Four supply terminals at 7.5 mm pitch need a housing. Datum for each pole: screw axis at its current bar's top face.

- **Bar:** pressed in from below. Its barbed part is 5.8 x 0.8 mm, 2.8 to 5.8 mm below datum, front face 4.2 mm behind.
- **Cage:** 6 x 5.4 mm, top at 3.15 mm when open. It rises 3.5 mm and must not turn. From its floor, 4.5 mm below when open, an apron 2.8 mm wide reaches 4.3 mm in front and hangs to 8.5 mm below.
- **Screw:** M3, head 4 mm wide with its underside at 7.9 mm. It must stay captive and take a 3.5 mm screwdriver's push.
- **Wire:** 4 mm², from the front, under the bar.
- **Rail:** front face 7 mm behind, top 3.5 mm below, plate 1.5 mm thick. Behind it, cells 5.9 x 3.3 mm have 0.8 mm catches ending 10.5 mm below the rail's top.
- **Marker peg:** 4.7 mm over its ribs, 2.5 mm long, 5 mm in front.
- **Solder cover:** clips on in front, 4.9 mm per pole, 9 to 11.3 mm below.

V-0, orange, 10,000 a year.

So many pockets in a small insulating block mean injection moulding. PA6 V0 is tough enough for snap hooks and pressed-in barbs.

Each pole's hollow is open below, so bar and cage go in together. The cage guide narrows to 6.2 mm, which stops the 6 mm cage turning. Its ceiling at 6.9 mm clears the raised cage by 0.25 mm. The bar's slot is 5.4 mm wide, so the barbs bite 0.2 mm per side.

From above, a 4.2 mm well admits the screwdriver, and its floor takes the push. Four pips narrow the well to 3.7 mm: the blade passes, the 4 mm head can't get out.

In front, a funnel narrows from 5 x 7.6 mm to 3.8 x 3.6 mm and guides the strands under the bar.

One hook per pole, 2.2 mm thick, reaches 13 mm down through the rail, and its eye snaps over the catch. A sill with windows holds the cover's clips.

The model, in CadQuery:

```python
"""Input housing."""

from math import radians, tan

import cadquery as cq

DRAFT = 0.5
SLOPE = tan(radians(DRAFT))
STRIP_T = 0.8
PITCH = 7.5
RAIL_FACE = 10.5
RAIL_PLATE = 1.5
CATCH, CATCH_W, CATCH_H = 0.8, 2.6, 2.4
SCREW_D = 3
SCREW_L = 7.9
CAGE_W = 6
CAGE_L = 5.4
OPENING = 3.5
APRON_W = 2.8
APRON_Y = -4.3
BAR_W = 3.8
LEG_Y = 4.2
RIDGE_H = 0.2
FLOOR = -STRIP_T - RIDGE_H - OPENING
GRIP_W = 5.8
GRIP_Z = -2.8
GRIP_H = 3
GRIP_TIGHT = 0.4
GRIP_END = GRIP_Z - GRIP_H
IN_POLES = 4
IN_BACK = 7
IN_HOOK = 2.2
FRONT, TOP, BROW, SEAM, BOTTOM, SKIRT, END_WALL, SKIRT_STEP = -8.2, 11.3, 8.7, -8, -16, -20.5, 0.4, 0.1
MOUTH_W, MOUTH_TOP, MOUTH_LOW, DRIVER_D = 5, 0.6, -7, 4.2
CEILING, PLAY, PIP, PIP_R, PIP_Z = 6.9, 0.3, 0.25, 0.7, 10.7
HOOK_Z, HOOK_GAP = -3.5, RAIL_PLATE + 0.05
HOOK_W, HOOK_L, EYE_W, EYE_H = 5.6, 13, CATCH_W + 0.4, CATCH_H + 0.2
EYE_Z = HOOK_Z - RAIL_FACE - 0.1
COVER_T, BAY_W, SILL_Z = 1.2, 6.6, -12.3
CLIP_X = 2.45
CLIP_TOP = -9
CLIP_LOW = -11.3
MARKER_Y = -5
PEG_W = 4.4
PEG_L = 1.8
PEG_H = 2.5


def row(count):
    """Places at the terminal pitch, about the middle."""
    return [(i - (count - 1) / 2) * PITCH for i in range(count)]


def side_prism(side, half):
    """A side view (y, z), extruded by half to the left and to the right."""
    return cq.Workplane("YZ", origin=(-half, 0, 0)).polyline(side).close().extrude(2 * half)


def pad(width, y0, y1, z0, z1, xs=(0,), taper=DRAFT):
    """Rectangular pads or pockets that start at z0 and narrow toward z1."""
    return (
        cq.Workplane("XY", origin=(0, (y0 + y1) / 2, z0))
        .pushPoints([(x, 0) for x in xs])
        .rect(width, abs(y1 - y0))
        .extrude(z1 - z0, taper=taper)
    )


def pole_room(back):
    """The hollow of one pole, loaded from below."""
    flare = (CEILING - BOTTOM) * SLOPE
    wide, y = CAGE_W + 0.2 + 2 * flare, CAGE_L / 2 + 0.15 + flare
    slit = (LEG_Y - 0.2, LEG_Y + STRIP_T)
    return (
        pad(wide, -y, y, BOTTOM, CEILING)  # cage guide
        .union(pad(APRON_W + 0.5, APRON_Y - PLAY, 0, BOTTOM, FLOOR + 0.1))  # way of the apron
        .union(pad(wide, 0, back - 1.5, BOTTOM, GRIP_END))  # well of the leg
        .union(pad(BAR_W + PLAY, 0, slit[1] + 0.1, GRIP_END, 3))  # way of the tongue
        .union(pad(GRIP_W - GRIP_TIGHT, *slit, GRIP_END, GRIP_Z, taper=0))  # seat of the barbs
    )


def wire_entry():
    """A funnel whose lip stands just over the open cage's floor."""
    lip = FLOOR + 0.1
    mouth_z, throat_z = (MOUTH_TOP + MOUTH_LOW) / 2, (lip - STRIP_T) / 2
    throat_y = APRON_Y - PLAY
    funnel = (
        cq.Workplane("XZ", origin=(0, FRONT, mouth_z))
        .rect(MOUTH_W, MOUTH_TOP - MOUTH_LOW)
        .workplane(offset=FRONT - throat_y)
        .center(0, throat_z - mouth_z)
        .rect(BAR_W, -STRIP_T - lip)
        .loft()
    )
    throat = cq.Workplane("XZ", origin=(0, throat_y, throat_z)).rect(BAR_W, -STRIP_T - lip).extrude(APRON_Y)
    return funnel.union(throat)


def screw_well():
    """Its floor takes the screwdriver's thrust, and four pips keep the idling screw from falling out."""
    shank, head, seat = (SCREW_D + PLAY) / 2, DRIVER_D / 2, SCREW_L - 0.1
    pips = cq.Workplane("XY", origin=(0, 0, PIP_Z)).polarArray(head + PIP_R - PIP, 45, 360, 4).sphere(PIP_R)
    return (
        cq.Workplane("XY")
        .circle(shank)
        .extrude(seat)
        .faces(">Z")
        .workplane()
        .circle(head)
        .extrude(TOP - seat)
        .cut(pips)
    )


def hook(back, thickness):
    """It reaches through a cell of the rail and its eye snaps over the catch; lifting the housing's front presses it further on."""
    y, tip, draft = back + HOOK_GAP, HOOK_Z - HOOK_L, HOOK_L * SLOPE
    side = [(y, HOOK_Z), (y + draft, tip + 1.6), (y + CATCH, tip), (y + 0.7 * thickness, tip), (y + thickness, HOOK_Z)]
    low, high = HOOK_W / 2 - draft, HOOK_W / 2
    front = (
        cq.Workplane("XZ")
        .polyline([(low, tip), (high, HOOK_Z), (-high, HOOK_Z), (-low, tip)])
        .close()
        .extrude(-2 * y)
    )
    eye = pad(EYE_W, back, y + thickness, EYE_Z, EYE_Z + EYE_H, taper=0)
    return side_prism(side, HOOK_W).intersect(front).cut(eye)


def underside(back):
    """A housing's lower edge in side view: the seam with its cover, then on to the rail's top."""
    return [(FRONT, SEAM), (LEG_Y + STRIP_T, BOTTOM), (back - (HOOK_Z - BOTTOM) * SLOPE, BOTTOM), (back, HOOK_Z)]


def sill_width(poles):
    return (poles - 1) * PITCH + BAY_W - 0.2


def pair_groove():
    """The groove down the front, between the input's two pairs of poles."""
    y = FRONT + 0.3
    side = [(FRONT, SKIRT), (y + (SEAM - SKIRT) * SLOPE, SKIRT), (y, SEAM), (y + (TOP - SEAM) * SLOPE, TOP), (FRONT, TOP)]
    return side_prism(side, 0.5)


xs = row(IN_POLES)
width = IN_POLES * PITCH + 2 * (END_WALL - SKIRT_STEP)
heel = IN_BACK + HOOK_GAP + IN_HOOK

side = [
    (FRONT, BROW - 1),
    *underside(IN_BACK),
    (heel, HOOK_Z),
    (heel - 0.1, 1),
    (3.5, 8.3),
    (3, TOP),
    (FRONT + 1, TOP),
]
profile = side_prism(side, width).edges(cq.selectors.NearestToPointSelector((0, 3, TOP))).fillet(0.4)
body = pad(width, FRONT, heel + 1, BOTTOM, TOP).intersect(profile)

# a sill with a window a pole for the cover's clips
body = body.union(pad(sill_width(IN_POLES), FRONT + COVER_T + 0.05, 0, SEAM, SILL_Z))
windows = (
    cq.Workplane("ZX", origin=(0, FRONT + COVER_T, 0))
    .pushPoints([((CLIP_TOP + CLIP_LOW) / 2, x) for x in xs])
    .rect(CLIP_TOP - CLIP_LOW + 0.15, 2 * CLIP_X + 0.15)
    .extrude(-FRONT - COVER_T, taper=DRAFT)
)
body = body.cut(windows)

arm = hook(IN_BACK, IN_HOOK)
hollows = (pole_room(IN_BACK), wire_entry(), screw_well())
for x in xs:
    body = body.union(arm.translate((x, 0, 0)))
    for hollow in hollows:
        body = body.cut(hollow.translate((x, 0, 0)))

socket = (PEG_W, MARKER_Y - PEG_L / 2, MARKER_Y + PEG_L / 2)
body = body.cut(pad(*socket, TOP, TOP - PEG_H, xs, taper=0))
body = body.cut(pad(*socket, TOP - PEG_H, MOUTH_TOP + 1.4, xs))

body = body.cut(pad(EYE_W, IN_BACK, IN_BACK + RAIL_PLATE, HOOK_Z, 0.5, xs))  # coring
result = body.cut(pair_groove())
```
